Holds two rows of bottles in place while a fork is drawn from under them. Datum: the middle of the gripper deck's top rear edge; x across, z up; mm.

- Deck: 636 wide, 15 thick, with M6 threads in its edge at z −7.5, x −289, −266, −90, 90 and 277.
- Two bush blocks with their end faces flush with the deck's edge: M8 threads at x ±181 and ±229, z −88. This part must also shut in their 45 mm bushes.
- Moving through it: 30 mm shafts at x ±205 and a 45 mm coupler at x 0, all at z −110.
- Bottles: five across at 160 pitch, 150 in diameter, standing at z −627 on pads that slide out beneath.
- Drag: up to 1,000 N in all, low on the bottles.
- The fork's own plate stands 20 behind this one when closed, and then moves away. Its 50 mm hubs round the two shafts come to within 10.
- 400 a year.

A single flat plate can reach from the deck to the bottles' feet, so this one is laser-cut from 10 mm aluminium and painted. It is 700 mm wide where it meets the bottles, which covers the outer ones to beyond their middles. It ends at z −616, 11 mm above the sliding pads.

The five M6 screws hold its top edge. The four M8 screws into the bush blocks make the real root of the cantilever. Their heads are 8 mm high, so they end 2 mm short of the fork's hubs. The shafts' holes are 36 mm, which clears the shafts by 3 mm all round and still covers the rims of the 45 mm bushes, so no separate keepers are needed there. The middle hole is 52 mm for the coupler.

If all 1,000 N acted at the lower edge, the stress across the three holes would be about 57 MPa, and the edge would give about 14 mm. The fork's plate is moving away by then. A thicker plate would give less but weigh more.

CAD program (FreeCAD, mm):

```python
"""Stripper, drawn flat: x across, y up from the deck's top, z from the rear face toward the deck.

DECK_Z, SHAFT_Z and STRIPPER_BOTTOM are heights from the robot's tool flange, 130 above the deck's top.
"""

import math
import FreeCAD as App
import Part
from FreeCAD import Vector

CLEAR = {3: 3.4, 4: 4.5, 5: 5.5, 6: 6.6, 8: 9, 10: 11, 12: 13.5, 16: 17.5, 20: 24, 24: 30}
DECK_Z = -130
DECK_T = 15
DECK_HALF = 318
BEAM_T = 10
BEAM_SCREWS = (-289, -266, -90, 90, 277)
SHAFT_X = 205
SHAFT_Z = -240
SHAFT_D = 30
ALIGNER_D = 45
STRIPPER_HALF, STRIPPER_BOTTOM = 350, -746  # holds the bottles back as the tines leave


def shifted(points, by):
    return [(x + by[0], y + by[1]) for x, y in points]


def rounded(corners):
    """A polygon of (x, y, corner radius)."""
    points, turns = [Vector(x, y, 0) for x, y, _ in corners], []
    for k, (point, (_, _, r)) in enumerate(zip(points, corners)):
        a = (points[k - 1] - point).normalize()
        b = (points[(k + 1) % len(points)] - point).normalize()
        half = math.acos(a.dot(b)) / 2
        middle = point + (a + b).normalize() * (r / math.sin(half) - r)
        turns.append((point + a * (r / math.tan(half)), middle, point + b * (r / math.tan(half))))
    return joined(turns)


def joined(turns):
    edges = []
    for k, (start, middle, end) in enumerate(turns):
        edges.append(Part.Arc(start, middle, end).toShape())
        edges.append(Part.makeLine(end, turns[(k + 1) % len(turns)][0]))
    return Part.Face(Part.Wire(edges))


def plate(outline, thickness, holes):
    """A flat piece on z = 0 with holes (x, y, d)."""
    piece = outline.extrude(Vector(0, 0, thickness))
    return piece.cut([Part.makeCylinder(d / 2, thickness + 2, Vector(x, y, -1)) for x, y, d in holes])


def sized(points, d):
    return [(x, y, d) for x, y in points]


BEAM_CUTS = sized([(x, -DECK_T / 2) for x in BEAM_SCREWS], CLEAR[6])
KEEPER_SCREWS = [(-24, 22), (24, 22)]  # from the middle of each shaft; they hold the stripper, which shuts the bush in
STRIPPER_SCREWS = [point for s in (-1, 1) for point in shifted(KEEPER_SCREWS, (s * SHAFT_X, SHAFT_Z - DECK_Z))]

half = [(STRIPPER_HALF, STRIPPER_BOTTOM - DECK_Z, 10), (STRIPPER_HALF, -140, 10), (DECK_HALF, -95, 10), (DECK_HALF, 0, 2)]
holes = sized(STRIPPER_SCREWS, CLEAR[8]) + [(x, SHAFT_Z - DECK_Z, SHAFT_D + 6 if x else ALIGNER_D + 7) for x in (-SHAFT_X, 0, SHAFT_X)]

result = plate(rounded(half + [(-x, y, r) for x, y, r in half[::-1]]), BEAM_T, holes + BEAM_CUTS)
Part.show(result)
```
